Two sensor distributors ride at the foot of a gantry's column and need a mount. Datum: middle of the column's front face, at the height of the tool face (mm).

- Distributors: 24 wide and 85 long, upright, centred at x -14 and 18.5, upper ends at 111.5. Each is held by two M3 x 20 at heights 107.5 and 30.5, x -21 and 11.5, which reach 7 beyond its back
- The column has nut slots for M5 at x ±20, from height 29 upward
- The tool plate below has M5 threads at x ±26.5, height 7
- Column and tool plate are flush in front
- Nothing may reach the tool face: wide tools bolt on there
- Load: under 1 kg, shaken at 50 m/s²
- 400 a year

The column's slots end well above the tool, so the plate bridges down. Two M5 go into slot nuts at height 128 and two into the tool plate at height 7. Held at both ends, it hardly feels the 50 N that shaking brings.

It is a flat bar of 6061-T6, 66 mm wide and 135 mm tall, and ends 1 mm above the tool face. The width covers both distributors with a few millimetres to spare.

With 10 mm of thickness, the M3 threads can be cut straight into the plate, longer than the 7 mm of screw that arrives, so no nuts are needed behind, where the column leaves no room. The M5 heads sink in fully. Two more M3 threads stand near the top edge.

All holes lie square to one face, so milling takes a single setting.

The part in FreeCAD (millimetres):

```python
"""Distributor plate. The origin lies in the middle of the column's front face, 107 mm above the tool face; z points up and -y to the front."""

import FreeCAD as App
import Part
from FreeCAD import Vector

CLEAR = {2: 2.4, 2.5: 2.9, 3: 3.4, 4: 4.5, 5: 5.5, 6: 6.6, 8: 9}
SINK = {2.5: 5, 3: 6, 4: 8, 5: 9.5, 6: 11, 8: 15}
COLUMN_SLOT_X = 20
HUB_SCREWS = [(4, -7), (81, -7)]
HUB_PLATE_W, HUB_PLATE_T, HUB_PLATE_LOW, HUB_PLATE_TOP, HUBS_X, HUBS_Z = 66, 10, -106, 29, (-14, 18.5), 4.5
HUB_PLATE_SCREWS = [(i * COLUMN_SLOT_X, 21) for i in (-1, 1)] + [(i * 26.5, -100) for i in (-1, 1)]
BACK = Vector(0, 1, 0)
SIDES = (-1, 1)


def bore(point, *steps):
    """The room of a stepped hole, from (diameter, depth) pairs."""
    return [Part.makeCylinder(d / 2, depth, point, BACK) for d, depth in steps]


def counterbored(point, size, through, grip):
    return bore(point, (SINK[size], through - grip), (CLEAR[size], through))


def make_distributor_plate():
    plate = Part.makeBox(HUB_PLATE_W, HUB_PLATE_T, HUB_PLATE_TOP - HUB_PLATE_LOW,
                         Vector(-HUB_PLATE_W / 2, -HUB_PLATE_T, HUB_PLATE_LOW))
    holes = []
    for x, z in HUB_PLATE_SCREWS:
        holes += counterbored(Vector(x, -HUB_PLATE_T, z), 5, HUB_PLATE_T, 4.5)
    # The hubs' x points down and their y to the right.
    for hub_x in HUBS_X:
        for x, y in HUB_SCREWS:
            holes += bore(Vector(hub_x + y, -HUB_PLATE_T, HUBS_Z - x), (3, HUB_PLATE_T))
    for side in SIDES:
        holes += bore(Vector(side * 9, -HUB_PLATE_T, HUB_PLATE_TOP - 4), (3, HUB_PLATE_T))
    return plate.cut(holes).removeSplitter()


result = make_distributor_plate()
Part.show(result)
```
